Two tempered steel jaws slide in an open channel along the top of a gripper, and something has to keep them in it. The top face is 150 x 64 mm, and the channel runs along its full length, 28 mm wide, with the jaws' feet just below flush.

Each jaw has an 18 mm wide neck that stands up through your part. Measured from the middle, the necks travel between 4 and 68.5 mm on either side. The fingers on top of them pass over with their undersides 5.3 mm above the face, so nothing may stand higher than that.

The face has eight M4 threads, at 12 and 65 mm from the middle lengthwise and 19.5 mm to each side. Gripping tilts a jaw and lifts one end of its foot with about 1 kN. Chips and coolant. 120 a year.

A flat plate with one long slot does the job. At 18.6 mm the slot clears the necks by 0.3 mm a side and still covers 4.7 mm of each foot's edge, which is what holds the jaws down. At 140 mm long it ends 1.5 mm beyond the necks' travel.

Height is the tight limit. Sheet of 4.76 mm leaves about half a millimetre below the fingers, and the eight M4 screws must be countersunk to stay out of their way.

The jaws are tempered steel and rub on the underside under load, so the plate is C45. Aluminium would wear there. Its outline and slot are laser-cut, then the holes are drilled and countersunk.

CAD program (CadQuery, mm):

```python
"""Guide plate."""

import cadquery as cq

CLEAR = {3: 3.4, 4: 4.5, 5: 5.5, 6: 6.6, 8: 9, 10: 11, 12: 13.5, 16: 17.5}
BRACKET_W = 64
GRIP_L = 150
GRIP_W = BRACKET_W
GUIDE_T, GUIDE_SLOT, GUIDE_SCREWS = 4.76, (140, 18.6), [(x, y) for x in (-65, -12, 12, 65) for y in (-19.5, 19.5)]

slot = cq.Workplane("XY").rect(*GUIDE_SLOT).extrude(GUIDE_T).edges("|Z").fillet(1)

guide = (
    cq.Workplane("XY")
    .rect(GRIP_L, GRIP_W)
    .extrude(GUIDE_T)
    .cut(slot)
    .faces(">Z")
    .workplane(origin=(0, 0, GUIDE_T))
    .pushPoints(GUIDE_SCREWS)
    .cskHole(CLEAR[4], 2.24 * 4, 90)
)

result = guide
```
